The rear axle of a light toy car turns both wheels from one gear. Positions in mm from the car's middle.

- Wheels: blind bores of 1.94, with their floors at ±82.5. They push on from the ends.
- Bearings: 2.2 holes in 2 thick wooden rails at ±38.5.
- Stop collars: bore 1.9, 3 long, centred at ±41.4.
- Gear: plain bore of 2.02, from -31.05 to -26.05. It is fitted before the axle enters the rails, and must not slip at 4.6 mN m.
- Bending: 12.5 N up at each wheel, acting 73.75 from the middle, without lasting bend.
- Salt water drips on it.
- 20,000 are needed each year.

Every bore along this axle is made for 2 mm wire, so strength has to come from the material. The moment at a rail is 12.5 N × 35.25 mm = 441 N mm, which makes 560 MPa in a 2 mm section. Hard-drawn 304 stainless wire yields at about 950 MPa. It stands drips of salt water that are rinsed off and dried; left on, they can pit it, first under the gear, collars and wheels.

The wire is straightened, cut to 165 mm and given 0.3 mm chamfers that lead the wheels and collars on.

The gear's bore is 0.02 mm larger than the wire, so it slides along freely and needs something to grip. One straight knurl, 2.1 mm across and 4 mm long, sits at -28.55, under the gear and 0.5 mm short of both its ends. At 4.6 mN m it carries only about 4.4 N round its surface. It lies between the rails, so no bearing runs on it and no wheel or collar has to cross it.

CAD program (OpenSCAD, mm):

```openscad
// Drive axle.

$fn = 96;

PLY = 2;
ROD_D = 2;
ROD_CHAMFER = 0.3;
AXLE_L = 165;
KNURL_D = ROD_D + 0.1;  // one straight knurl, under the axle gear; drawn as a band over its crests
KNURL_L = 4;
KNURL_RAMP = 0.3;
SLEEVE_L = 3;
SLEEVE_GAP = 0.4;  // each sleeve is pushed home on a slip of card this thick, which is then drawn out
GEAR_W = 2;
PINION_W = 4.5;
GEAR_HUB_L = 3;
RAIL_X = 38.5;
RAIL_IN = RAIL_X - PLY / 2;
CLUSTER_X = -RAIL_IN + SLEEVE_L + SLEEVE_GAP / 2;
AXLE_GEAR_X = CLUSTER_X + GEAR_W + (PINION_W - GEAR_W) / 2;
AXLE_GEAR_L = GEAR_W + GEAR_HUB_L;
KNURL_X = AXLE_GEAR_X + AXLE_GEAR_L / 2;

// The knurl's outline in r and z, where the axle's z is the car's x.
function knurl_profile() =
    let (start = KNURL_X - KNURL_L / 2, end = KNURL_X + KNURL_L / 2)
    [
        [ROD_D / 2, start - KNURL_RAMP],
        [KNURL_D / 2, start],
        [KNURL_D / 2, end],
        [ROD_D / 2, end + KNURL_RAMP]
    ];

module axle() {
    r = ROD_D / 2;
    h = AXLE_L / 2;
    rotate_extrude()
        polygon(concat(
            [[0, -h], [r - ROD_CHAMFER, -h], [r, -h + ROD_CHAMFER]],
            knurl_profile(),
            [[r, h - ROD_CHAMFER], [r - ROD_CHAMFER, h], [0, h]]
        ));
}

axle();
```
